- A robot's track is kept tight by a compression spring in a window of the idler's arm. This part is the spring's movable seat.
- The window is 18.1 mm high and goes right through the arm, which is 12 mm thick.
- An M6 bolt runs along the middle of the window, through the spring. Its head bears on the arm's far end. Turning the bolt must draw the seat against the spring, and backing it off must release it.
- The spring is 17.5 mm outside, of 3.5 mm wire, and presses with 710 N.
- There is 38 mm of free window behind the seat.
- Mud and water reach it, and it must still move after months.
- 40 a year.

The bolt has to turn while the seat does not, so I make the seat a rectangular nut that the window itself holds. It is 17.8 mm high in the 18.1 mm window: free to slide with 0.15 mm a side, but unable to rotate.

Across the arm it is 16 mm wide, 2 mm proud of each face. The spring's mean coil circle is 14 mm, so the wire's centre line rests on the block all round while the spring is centred; at the arm's own 12 mm it would overhang even then. The M6 bolt alone doesn't centre it: the spring is 10.5 mm inside and can slip 2.25 mm on the bolt, which puts the wire's centre line 1.25 mm past the block's edge. So the spring face has a round spigot 10 mm across and 2 mm high, with the thread running on through it. It leaves the spring 0.25 mm to slip, and the wire's centre line stays 0.75 mm inside the edge. A slack spring can come off the spigot, so after the track has been slackened it must stand round the spigot again before the bolt draws it up.

Along the bolt 8 mm is enough behind the spring. With the spigot that gives 10 mm of M6 thread, or 1.7 diameters, and 710 N on the bolt's 20 mm² is 35 MPa. The short length leaves most of the window for slackening the track.

I mill and tap it from 303 stainless, which does not rust fast in the window, round the four edges along the bolt by 1 mm and face it to length, with the spring face milled down round the spigot.

The part in build123d (millimetres):

```python
"""Tension block."""

import math
from build123d import *

TENSION_BLOCK = (8, 16)
TENSION_SPIGOT = (10, 2)  # across and high: it centres the spring, which is 10.5 inside
IDLER_SHAFT_D = 18
Z = Vector(0, 0, 1)


def sin(degrees):
    return math.sin(math.radians(degrees))


def cos(degrees):
    return math.cos(math.radians(degrees))


CUT = Mode.SUBTRACT


def outline(points, z=0, r=0):
    """A flat shape through (x, y) or (x, y, corner radius)."""
    corners, edges = [], []
    for before, p, after in zip((points[-1], *points), points, (*points[1:], points[0])):
        here, radius = Vector(p[0], p[1], z), p[2] if len(p) > 2 else r
        a, b = ((Vector(q[0], q[1], z) - here).normalized() for q in (before, after))
        half = a.get_angle(b) / 2
        reach = radius * cos(half) / sin(half)
        corners.append((here + a * reach, here + (a + b).normalized() * (radius / sin(half) - radius) if radius else None, here + b * reach))
    for (start, middle, end), following in zip(corners, (*corners[1:], corners[0])):
        if middle is not None:
            edges.append(Edge.make_three_point_arc(start, middle, end))
        if (end - following[0]).length > 1e-6:
            edges.append(Edge.make_line(end, following[0]))
    face = Face(Wire(edges))
    return face if face.normal_at().Z > 0 else -face


def slab(points, z0, z1, r=0, mode=Mode.ADD):
    extrude(outline(points, z0, r), z1 - z0, dir=Z, mode=mode)


def block(x0, x1, y0, y1, z0, z1, r=0, mode=Mode.ADD):
    slab(((x0, y0), (x1, y0), (x1, y1), (x0, y1)), z0, z1, r, mode)


def rod(d, z0, z1, places=((0, 0),), mode=Mode.ADD):
    """Round features along the z of each place."""
    with Locations(*places), Locations((0, 0, (z0 + z1) / 2)):
        Cylinder(d / 2, abs(z1 - z0), mode=mode)


def bore(d, z0, z1, places=((0, 0),)):
    rod(d, z0, z1, places, CUT)


(long, wide), half = TENSION_BLOCK, IDLER_SHAFT_D / 2 - 0.1
d, high = TENSION_SPIGOT
with BuildPart() as nut:
    block(-wide / 2, wide / 2, -half, half, -long, 0, 1)
    rod(d, 0, high)
    bore(6, -long, high)

result = nut.part
```
